With its door open, a switch box must refuse to go ON. This lever drops in front of a hook on the handle's mechanism, and the closing door lifts it clear. Positions in mm are from its pivot, seen from outside the end wall; depths are from the wall's inner face.

- Pivot: fixed 9 bush, 3.5 between shoulders, starting 2 deep.
- Hook at OFF: tip 48 left at pivot height, 10 high, 10.5 to 13.5 deep. It moves left on an 86 radius and must stop within 6°.
- Shut door: an edge 54 left and 12 up, 3.5 to 23.5 deep, holds the lever above the hook.
- Lower stop: 4 stud, 28 left, 8 down.
- Return spring: anchored 45 right, 7 down; 19 N with its M3 pins 51.6 apart.

A 200 N hand on the 133 mm handle gives 200 x 133 / 86 = 309 N at the hook. We build 1,500 a year.

The hook pushes left at pivot height, so a level arm takes the push as tension and is not turned out of the way. The pawl is laser-cut from 3 mm S355, folded once and zinc plated.

The arm is 12 mm wide. Its folded tab has its catching face 53.5 mm from the pivot, so the hook travels 5.5 mm, or 3.7°, before it stops. The tab reaches 19 mm from the wall. That covers the hook and also gives the door's edge something to lift, by 19°.

The hook pulls 8.25 mm to one side of the arm's middle: 309 x 8.25 / 18 mm³ + 309 / 36 mm² = 150 MPa, well below the steel's 355.

A short tail puts the spring pin 14 mm from the pivot. With the door shut its lever is 11.7 mm, so the door lifts against 19 x 11.7 / 54 = 4 N. The pivot hole, 9.35 mm, turns freely on the bush.

The part in CadQuery (millimetres):

```python
"""Pawl, drawn in its place in the box with the door shut, so lifted by 19°.

x runs right, z up and y inward. The pivot is at x -70, z 47, and the wall's inner face at y 2.5.
"""

from math import atan2, cos, degrees, dist, radians, sin
import cadquery as cq

WALL = 2.5
LEVER = 3
PLAY = 0.25
RUN = 0.35
CLEAR3 = 3.2
STEP_HIGH = 2
BUSH_D = 9
RUNNER_Y = WALL + STEP_HIGH + PLAY  # the pawl runs on a washer, clear of the wall
LATCH_ANCHOR = (-25, 40)
LATCH_TAIL = (15.5, 72)
PAWL = (-70, 47)
PAWL_LONG = 55
PAWL_WIDE = 12
PAWL_LIFT = 19


def polar(radius, angle, centre=(0, 0)):
    return centre[0] + radius * cos(radians(angle)), centre[1] + radius * sin(radians(angle))


PAWL_TAIL = polar(dist(LATCH_ANCHOR, LATCH_TAIL), 186, LATCH_ANCHOR)


def front(y):
    return cq.Workplane("XZ", origin=(0, y, 0))


def arm(plane, a, b, wide):
    """A round-ended bar or slot, drawn on the workplane."""
    angle = degrees(atan2(b[1] - a[1], b[0] - a[0]))
    return plane.moveTo((a[0] + b[0]) / 2, (a[1] + b[1]) / 2).slot2D(dist(a, b) + wide, wide, angle)


lift = radians(PAWL_LIFT)
lifted = cq.Plane(
    origin=(PAWL[0], RUNNER_Y, PAWL[1]),
    xDir=(cos(lift), 0, -sin(lift)),
    normal=(sin(lift), 0, cos(lift)),
)
end = -PAWL_LONG - LEVER / 2

# bent strip, with an inner bend radius of one thickness
strip = (
    cq.Workplane(lifted)
    .moveTo(end, 17)
    .lineTo(end, 2 * LEVER)
    .tangentArcPoint((2 * LEVER, -2 * LEVER))
    .lineTo(0, 0)
    .lineTo(0, LEVER)
    .lineTo(end + 2 * LEVER, LEVER)
    .tangentArcPoint((-LEVER, LEVER))
    .lineTo(end + LEVER, 17)
    .close()
    .extrude(PAWL_WIDE / 2, both=True)
)

bar = arm(front(RUNNER_Y + LEVER), PAWL, PAWL_TAIL, 9).extrude(LEVER)
hub = front(RUNNER_Y + LEVER).moveTo(*PAWL).circle(18 / 2).extrude(LEVER)

pawl = (
    strip.union(bar)
    .union(hub)
    .copyWorkplane(front(RUNNER_Y + LEVER))
    .moveTo(*PAWL)
    .circle((BUSH_D + RUN) / 2)
    .moveTo(*PAWL_TAIL)
    .circle(CLEAR3 / 2)
    .cutThruAll()
)

result = pawl
```
